This pin holds the fixed end of a hydraulic cylinder that lifts an aircraft's nose wheels on a towing tug.

- It passes two steel webs, each 15 mm thick, with their inner faces 106 mm apart and holes of 35.2 mm.
- Between them sits the cylinder's eye, 104 mm wide. It turns by a few degrees on two bushes of 35 mm bore, each 40 mm long, at the eye's two ends.
- The cylinder pushes with 83 kN in service and 101 kN at the relief valve's setting.
- An M6 thread in the outer web lies 25.5 mm from the pin's axis.
- The pin goes in by hand from the outer side, and must neither turn nor creep out.
- Damp surroundings, occasional grease.
- 80 a year.

Bending sets the steel. At relief, each end carries 50 kN. The middle of a bush lies 28.5 mm from the middle of its web, so the pin is bent by 50 kN × 28.5 mm = 1.43 kN m. Over the 4,210 mm³ of a 35 mm bar that is 340 MPa, close to the yield of plain structural steel. Hardened and tempered 42CrMo4 carries it with a wide margin.

The pin is turned, ground to 34.95 mm for the bushes and zinc-plated. It slides in by hand. The shank is 138 mm long, 2 mm more than the stack of webs, and its chamfered end finds the far hole.

A flange 63 mm across and 8 mm thick stops it at the outer web. One 6.6 mm hole in the flange takes the M6 screw. That single screw keeps the pin both from turning and from coming out, and nothing has to be reached at the inner end.

CAD program (build123d, mm):

```python
"""Lift anchor pin."""

import math
from build123d import *

X, Y, Z = Vector(1, 0, 0), Vector(0, 1, 0), Vector(0, 0, 1)
UP = (Align.CENTER, Align.CENTER, Align.MIN)
PLAY = 0.05  # running clearance, taken off each pin and shaft
LEAD = 1  # lead-in chamfer
CLEAR = {3: 3.4, 4: 4.5, 5: 5.5, 6: 6.6, 8: 9, 10: 11, 12: 13.5, 16: 17.5, 20: 22}  # clearance holes
WEB_T = 15
WEB_GAP = 106
PIVOT_D = 40
LIFT_PIN_D = 35
PIN_FLANGE, PIN_FLANGE_T, LOCK_OUT = 28, 8, 8  # a lift pin's flange is this much wider than the pin; its lock screw stands this far outside


def aim(point, way, across=None):
    """A place whose z axis points along way."""
    way = Vector(way)
    return Plane(point, x_dir=across or (Y if abs(way.X) > 0.9 else X), z_dir=way).location


def rod(d, start, end, at=(0, 0, 0), way=Z, mode=Mode.ADD):
    """A round bar or bore from start to end along way."""
    with Locations(aim(Vector(at) + Vector(way) * start, way)):
        Cylinder(d / 2, end - start, align=UP, mode=mode)


def bore(d, start, end, at=(0, 0, 0), way=Z):
    rod(d, start, end, at, way, Mode.SUBTRACT)


def rims(part, d, *heights):
    """The circular edges of that diameter at those heights."""
    return [e for e in part.edges().filter_by(GeomType.CIRCLE)
            if abs(2 * e.radius - d) < 0.2 and any(abs(e.arc_center.Z - z) < 0.01 for z in heights) and math.hypot(e.arc_center.X, e.arc_center.Y) < 0.01]


CLIPS = {  # DIN 471: thickness, groove diameter, groove width, width, lug, shaft beyond the groove
    12: (1, 11.5, 1.1, 1.8, 3.3, 3), 20: (1.2, 19, 1.3, 2.6, 4, 3), 25: (1.2, 23.9, 1.3, 3, 4.4, 3),
    30: (1.5, 28.6, 1.6, 3.5, 5, 4), 35: (1.5, 33, 1.6, 3.9, 5.6, 4), 40: (1.75, 37.5, 1.85, 4.4, 6, 5),
}
END_PLAY = 0.3  # between a circlip and what it holds


def clip_groove(d, face, way):
    """A circlip's groove beyond the face at that height."""
    _, root, width, *_ = CLIPS[d]
    with BuildSketch(Plane.XZ) as section:
        with Locations((root / 2 + 2, face + way * (END_PLAY + width / 2))):
            Rectangle(4, width)
    revolve(section.sketch, Axis.Z, mode=Mode.SUBTRACT)


def pin(steps, grooves, head=None):
    """A pin along z from its steps (diameter, start, end), its circlips (size, face, way) and a head (diameter, height) under z = 0."""
    with BuildPart() as part:
        for step in steps:
            rod(*step)
        first = (head[0], -head[1]) if head else steps[0][:2]
        if head:
            rod(*first, 0)
        shoulders = [(d, end) for (d, _, end), (after, _, _) in zip(steps, steps[1:]) if d - after > LEAD]
        chamfer([e for d, z in (first, *shoulders, steps[-1][::2]) for e in rims(part, d, z)], LEAD)
        for groove in grooves:
            clip_groove(*groove)
    return part.part


WEB_GRIP = WEB_GAP + 2 * WEB_T
PIVOT_PIN, LIFT_ANCHOR_PIN = (([(d - PLAY, 0, WEB_GRIP + 2)], [], (d + PIN_FLANGE, PIN_FLANGE_T)) for d in (PIVOT_D, LIFT_PIN_D))
d = LIFT_PIN_D
sizes = LIFT_ANCHOR_PIN

with BuildPart() as part:
    add(pin(*sizes))
    bore(CLEAR[6], -PIN_FLANGE_T, 0, (d / 2 + LOCK_OUT, 0, 0))

result = part.part
```
